The left side of a furnace cabinet is closed by a removable panel, which also lets cooling air through. Sizes in mm; datum: the middle of the opening, at the posts' outer faces.
- The opening between posts, sill and rail is 520 wide and 660 high. The panel's face is flush with the posts.
- M4 screws hold it to sill and rail from inside, 180 fore and aft and 13 in. Shims at the top take up what the welded frame varies.
- A 370 W vacuum pump stands behind the lower half, and a 120 mm fan in the cabinet's rear moves the air. Fingers must not get in.
- In the upper half a hose comes within 6 of the outer plane.
- An M5 earth stud sits on the inner face, 200 forward and 5 below the middle.
- 40 a year.

At 40 a year a laser-cut and folded sheet beats any pressed panel. It is 1.2 mm DC01, painted, with four flanges 20 mm deep. The flanges stiffen the edges without ribs across the face, where the hose leaves under 5 mm behind the sheet.

The panel measures 518 x 658 mm. That leaves 1 mm at each post, and 2 mm at the top for the shims. A gap of 0.8 mm would be too little: a welded opening of this height can come out 1.5 mm low, and a panel of 659.2 mm is then 0.7 mm too high to go in. The panel of 658 mm still goes in, with 0.5 mm to spare. The shims are chosen from 0.5 to 3.5 mm, and the screws are M4 x 12, to reach through the thickest.

The screws pass 4.5 mm holes in the upper and lower flanges, 13 mm behind the face, so none shows outside.

The air passes low, beside the pump. There are 32 columns and 18 rows of 5 mm holes at 15 mm pitch. Together they open 576 × 19.6 mm² = 113 cm², as much as a 120 mm circle, so the panel offers the fan its own full area. Holes of 5 mm are too small for a finger. The field ends about 40 mm below the middle, which leaves plain sheet for the earth stud.

The part in build123d (millimetres):

```python
"""Side panel, lying on its back: z points out of the cabinet, y up and x forward.

The origin is the middle of the panel's face, 1 below the middle of the opening.
"""

from build123d import *

UP = (0, 0, 1)
RIGHT = (1, 0, 0)
FRONT = (0, -1, 0)
BACK = (0, 1, 0)
ORIGIN, SIDES, CUT = (0, 0, 0), (-1, 1), Mode.SUBTRACT
CLEAR = {3: 3.4, 4: 4.5, 5: 5.5, 6: 6.6, 8: 9}
DEPTH = 600
BASE_Z = 85
TOP_Z = 830
POST = 40
SILL_H = 50
APRON = 35
SILL_Z, RAIL_Z = BASE_Z + SILL_H, TOP_Z - APRON
BAY_H, BAY_Z = RAIL_Z - SILL_Z, (RAIL_Z + SILL_Z) / 2
INNER_Y = DEPTH / 2 - POST
PANEL_T, PANEL_FOLD = 1.2, 20
SIDE_SHIM = 2  # nominal; chosen from 0.5 to 3.5 to fit the welded frame
SIDE_W, SIDE_H = 2 * INNER_Y - 2, BAY_H - SIDE_SHIM
SIDE_SCREW_Y, SIDE_SCREW_IN = 180, 13
VENT_D, VENT_PITCH, VENT_COLUMNS, VENT_ROWS, VENT_Z = 5, 15, 32, 18, 293


def at(point, z=UP, x=None):
    """A place with its z along a direction."""
    return Location(Plane(origin=point, z_dir=z, x_dir=x or (BACK if abs(Vector(z).X) > 0.999 else RIGHT)))


def raised(sketch, z0, z1, on=None, mode=Mode.ADD):
    """Extrudes a sketch from z0 to z1 of a place."""
    plane = Plane(on or Location()).offset(z0)
    extrude(plane * sketch, amount=z1 - z0, dir=plane.z_dir, mode=mode)


def boss(d, z0, z1, points=((0, 0),), on=None, mode=Mode.ADD):
    with BuildSketch() as s:
        with Locations(*points):
            Circle(d / 2)
    raised(s.sketch, z0, z1, on, mode)


def holes(d, z0, z1, points=((0, 0),), on=None):
    boss(d, z0, z1, points, on, CUT)


def pad(size, z0, z1, points=((0, 0),), r=0, on=None, mode=Mode.ADD):
    with BuildSketch() as s:
        with Locations(*points):
            RectangleRounded(*size, r) if r else Rectangle(*size)
    raised(s.sketch, z0, z1, on, mode)


def outline(points):
    """A polygon; a third number rounds that corner."""
    with BuildSketch() as s:
        Polygon(*[p[:2] for p in points], align=None)
        for p in points:
            if len(p) > 2:
                fillet(s.vertices().sort_by_distance((*p[:2], 0))[0], p[2])
    return s.sketch


def folded(line, t, r=None):
    """The section of a sheet along a middle line with square bends of inner radius r, or t."""
    r = r or t
    points = [Vector(*p) for p in line]
    ways = [(b - a).normalized() for a, b in zip(points, points[1:])]
    edges = {1: [], -1: []}
    for i, p in enumerate(points):
        a, b = ways[max(i - 1, 0)], ways[min(i, len(ways) - 1)]
        turn = round(a.cross(b).Z)
        across = Vector(UP).cross(a + b if turn else a) * t / 2
        for side in SIDES:
            q = p + across * side
            edges[side].append((q.X, q.Y, r if turn == side else r + t) if turn else (q.X, q.Y))
    return outline(edges[-1] + edges[1][::-1])


def tray(w, h, fold, t, on=None):
    """A sheet with its face on z = 0 and four flanges folded to -z, which meet corner to corner."""
    on = on or Location()
    for span, length, turn in ((w, h, 0), (h, w, 90)):
        side = on * Rot(0, 0, turn)
        edge = (span - t) / 2
        raised(folded([(-edge, -fold), (-edge, -t / 2), (edge, -t / 2), (edge, -fold)], t), 2 * t - length / 2, length / 2 - 2 * t, side * at(ORIGIN, FRONT))
        pad((t, length - 2 * t - 0.4), -fold, -2 * t, [(-edge, 0), (edge, 0)], on=side)


FROM_FRONT = at(ORIGIN, FRONT)

with BuildPart() as p:
    tray(SIDE_W, SIDE_H, PANEL_FOLD, PANEL_T)
    holes(CLEAR[4], -SIDE_H, SIDE_H, [(k * SIDE_SCREW_Y, -SIDE_SCREW_IN) for k in SIDES], FROM_FRONT)
    with Locations((0, VENT_Z - BAY_Z)):
        with GridLocations(VENT_PITCH, VENT_PITCH, VENT_COLUMNS, VENT_ROWS):
            Hole(VENT_D / 2, 2 * PANEL_T)

result = p.part
```
